Two straight longitudinal members, centred 200 mm either side of the midline, are the backbone of a small parcel van's welded frame; 800 are needed a year, exposed to road spray. Measured back from the front axle and up from the road, each runs from a cross tie centred 300 mm ahead to tail posts whose front faces are 2,136 mm back, carries six floor cross members at 610 mm height, and shares with its twin 6.6 kN spread along the van between axles at 0 and 1,810 mm, tripled by potholes. Suspension springs come in to 229 mm from the midline, and the axle's motor rises to 490 mm beneath.

I treat the load as spread evenly between the axles. One rail then bends by 6,600 x 1,810 / 8 / 2 = 0.75 kN m, and potholes make that 2.2 kN m.

Height is what resists it, and there is room for about 120 mm between motor and floor. A rectangular tube of 80 x 40 x 2 mm, standing on edge, reaches down to 530 mm and leaves 40 mm over the motor. Its section modulus is about 9,350 mm³, so the stress is 80 MPa at rest and 240 MPa in a pothole. S235 would be at its yield; S355 keeps a third in hand.

The 40 mm width puts the outer face at 220 mm, 9 mm clear of the springs, and gives cross members a flat to be welded on. Sawn square at 2,466 mm, the tube starts 30 mm ahead of the front tie's centre and butts against the tail post. I drill no holes in it: brackets are welded on, so the full section carries the bending.

Left open, the front end lets road spray in, to rust the 2 mm wall from inside, where paint hardly reaches. So a steel cap of 80 x 40 x 2 mm shuts it, which makes the rail 2,468 mm long. It is welded all round before the rail joins the frame, and ground flush, because plates of the frame lie across the joint. The tail post, welded on, shuts the other end; the last floor cross member covers the top edge of that joint, so seam sealer is run in there after painting.

The model, in CadQuery:

```python
"""Rail. Z runs rearward from the tube's front end, 330 mm ahead of the front axle; X lies across the van and Y points down, from the middle of the section, 570 mm above the road."""

import cadquery as cq

FIELD_Y = 181
COLUMN = 385
COLUMNS = 5
FIELD_L = COLUMN * COLUMNS

RAIL_Y = (-330, FIELD_Y + FIELD_L + 30)

w = 40
h = 80
wall = 2
length = RAIL_Y[1] - RAIL_Y[0]

bore = (
    cq.Workplane("XY")
    .rect(w - 2 * wall, h - 2 * wall)
    .extrude(length)
    .edges("|Z")
    .fillet(wall)
)

result = (
    cq.Workplane("XY")
    .workplane(offset=-wall)  # the cap, which keeps road spray out of the front end
    .rect(w, h)
    .extrude(wall + length)
    .edges("|Z")
    .fillet(2 * wall)
    .cut(bore)
)
```
